- Job: the lowest piece of a floor-standing robot arm. It spreads the arm's load on a concrete floor and keeps it from tipping.
- Datum: the arm's vertical waist axis; y points to the rear.
- On top lies a second steel plate, 990 mm square and 30 mm thick. Four M20 x 60 screws with 3 mm washers come down through it at (±463, ±463).
- Two steel pads, 156 x 114 mm, are welded on top at (-497, -590) and (45, -590).
- Below: concrete, with M20 chemical anchors.
- Load: the machine's weight of 22 kN, and an overturning moment of up to 20 kN m in any direction.
- Room: 1.5 m square.
- Indoors, with some oil and water on the floor.
- 1,000 a year.

Tipping sets the size. A plate 1,320 mm square, shifted 10 mm forward, puts its nearest edge 650 mm from the waist axis. The weight there holds 22 × 0.65 = 14.3 kN m of the 20. The remaining 5.7 kN m goes to the anchors, which stand near the corners at (±622, -630) and (±622, 610), in 22 mm holes. Over a lever of 1.28 m, a pair carries 4.5 kN. Two more holes go through the plate, 22 mm at (466, -577) and 12 mm at (-600, -556). No part of the machine uses them, and they may be left out.

The thickness comes from the upper plate's screws. They reach 60 - 3 - 30 = 27 mm into this plate, so 30 mm of S235 gives them 1.35 diameters of thread and lets the tap run through.

A plate this thick and plain is flame-cut, its edges are ground, and the holes are drilled and tapped in a jig. The top edges have a 1 mm bevel, and the corners a radius of 4 mm. Paint follows once the pads are welded on.

The part in CadQuery (millimetres):

```python
"""Floor plate."""

import cadquery as cq


def four(da, db, a=0, b=0):
    return [(a - da, b - db), (a + da, b - db), (a + da, b + db), (a - da, b + db)]


PLATE = 30
FLOOR_HALF, FLOOR_SHIFT = 660, -10
CORNER_RADIUS = 4
ANCHORS, PLATE_BOLTS = four(622, 620, 0, FLOOR_SHIFT), four(463, 463)
EDGE_BREAK = 1


def make_floor_plate():
    blank = cq.Workplane("XY", origin=(0, FLOOR_SHIFT, 0)).box(
        2 * FLOOR_HALF, 2 * FLOOR_HALF, PLATE, centered=(True, True, False)
    )
    # The bevels run straight out through the rounded corners
    beveled = blank.faces(">Z").edges().chamfer(EDGE_BREAK)
    plate = blank.edges("|Z").fillet(CORNER_RADIUS).intersect(beveled)

    return (
        plate
        .faces(">Z").workplane(origin=(0, 0, PLATE))
        .pushPoints(ANCHORS + [(466, -577)]).hole(22)
        .faces(">Z").workplane(origin=(0, 0, PLATE))
        .pushPoints(PLATE_BOLTS).hole(20)
        .faces(">Z").workplane(origin=(0, 0, PLATE))
        .pushPoints([(-600, -556)]).hole(12)
    )


result = make_floor_plate()
```
